An operator guides a manipulator by a tall handle that stands in front of its mast. The handle is carried by two short horizontal arms that overlap: one starts at a plate on the mast, the other at a plate on the handle's post. Design the arm, the same piece for both places. The plates face each other 210 mm apart, and the arms' centrelines are 40 mm apart in height. Where they overlap, two flat clamp plates, 86 mm long, squeeze them together with M8 bolts 50 mm apart across the arm and 62 along it. The post's plate is held by M8 bolts that are also 50 mm apart across the arm; toward the mast their nuts stand out by 9 mm and their ends by 14, and the upper two face the end of the mast's arm. Dealers must be able to shift the handle by 35 mm either way. The operator pushes with 150 N, up to 530 mm above or below the arm. Damp hall, wet hands; 200 a year.

Two arms that lie on each other and are clamped flat want a square section, and a 40 mm height makes them touch at the given spacing. It also passes between the clamp bolts, which leave 42 mm. Stock stainless tube, 40 x 40 x 2, needs only a saw cut, and wet hands cannot wear off a coat of paint that is not there.

The length is 160 mm. Two arms then overlap by 110 mm. Pulled out by 35, they overlap by 75, less than the clamp's 86, but this still takes in both rows of clamp bolts. Pushed in by 35, they end 15 mm from the plates, clear of nuts and bolt ends. At 172 mm each end would stay 3 mm clear of the opposite plate, but the mast's arm would not get that far: the nuts on the post's plate leave 37 mm between them for its 40, and would stop it after about 29 mm, 6 short of the need.

The push of 150 N at 530 mm bends the arm with 80 N m. The tube's 3.5 cm³ takes that with 23 MPa, so a 2 mm wall has plenty in hand for rough use. There are no holes: the clamp grips at any position.

CAD program (FreeCAD, mm):

```python
"""Reach tube."""

import FreeCAD as App
import Part
from FreeCAD import Vector

SQUARE = (40, 40, 2, 4)
REACH_L = 160  # pushed in by 35, it ends short of the nuts on the post's plate


def rounded_bar(w, h, r, start, end):
    bar = Part.makeBox(w, h, end - start, Vector(-w / 2, -h / 2, start))
    corners = [e for e in bar.Edges if e.BoundBox.ZLength > (end - start) / 2]
    return bar.makeFillet(r, corners)


def hollow_section(w, h, wall, r, start, end):
    outside = rounded_bar(w, h, r, start, end)
    inside = rounded_bar(w - 2 * wall, h - 2 * wall, r - wall, start, end)
    return outside.cut(inside)


section = SQUARE
start = 0
end = REACH_L

piece = hollow_section(*section, start, end)

result = piece
Part.show(result)
```
